Please design the stay that holds the upper side of a helicopter's engine cowl off its frame. Each aircraft has one on either side, so we need 60 a year.

Take the frame's outer face as datum, at the centre of a 4.5 mm hole in its 3 mm plate. The cowl's fixing point lies about 66 mm outboard and 39 mm higher. There the skin faces up and outward, about 75 degrees from the horizontal. The skin is 1.6 mm thick and sits in a rubber grommet with a 1.5 mm lip on each side. An M4 x 12 screw comes through each end's neighbour.

Downwash loads the stay with only a few newtons. Allow 50 N for a hand leaning on the cowl. The engine shakes it all through the flight.

The two faces to be joined stand about 75 degrees apart, so one bent rod does the job without a bracket or weld.

I use 10 mm 6061 rod in the soft T4 temper, which takes a 25 mm bend. Ten millimetres leaves 3 mm of wall round an M4 thread. With 50 N at a 66 mm lever, the section round the thread at the foot sees 3,300 / 96 = 34 MPa, well below T4's yield of roughly 110 MPa.

Both ends are square to their neighbours and tapped 10 mm deep. The frame screw reaches 9 mm into its thread and the skin screw about 7 mm. An 18 mm straight follows the bend, so the tip's thread lies in straight rod. The tip stops 3.1 mm under the skin's outside, which is the skin plus one grommet lip.

The part in CadQuery (millimetres):

```python
"""Top stay."""

import math
import cadquery as cq


def polar(radius, angle):
    return radius * math.cos(math.radians(angle)), radius * math.sin(math.radians(angle))


PITCH = {4: 0.7}
STAY_D, STAY_BEND, STAY_LEAD, STAY_THREAD = 10, 25, 18, 10
STAY_STRAIGHT = 36.1192
STAY_ANGLE = 75.5143


def tapped(d, depth, plane):
    """A blind thread down the normal of a plane, drilled three pitches deeper."""
    thread = cq.Workplane(plane).circle(d / 2).extrude(-depth)
    core = cq.Workplane(plane).circle((d - PITCH[d]) / 2).extrude(-(depth + 3 * PITCH[d]))
    return thread.union(core)


# The straight, the bend and the lead to the tip, in the XZ plane
way = polar(1, STAY_ANGLE)
bend_end = (STAY_STRAIGHT + STAY_BEND * way[1], STAY_BEND * (1 - way[0]))
half_way = polar(1, STAY_ANGLE / 2)
bend_mid = (STAY_STRAIGHT + STAY_BEND * half_way[1], STAY_BEND * (1 - half_way[0]))
tip = (bend_end[0] + STAY_LEAD * way[0], bend_end[1] + STAY_LEAD * way[1])

path = (
    cq.Workplane("XZ")
    .moveTo(0, 0)
    .lineTo(STAY_STRAIGHT, 0)
    .threePointArc(bend_mid, bend_end)
    .lineTo(*tip)
)
stay = cq.Workplane("YZ").circle(STAY_D / 2).sweep(path)

foot_plane = cq.Plane(origin=(0, 0, 0), xDir=(0, 1, 0), normal=(-1, 0, 0))
tip_plane = cq.Plane(origin=(tip[0], 0, tip[1]), xDir=(0, 1, 0), normal=(way[0], 0, way[1]))

result = stay.cut(tapped(4, STAY_THREAD, foot_plane)).cut(tapped(4, STAY_THREAD, tip_plane))
```
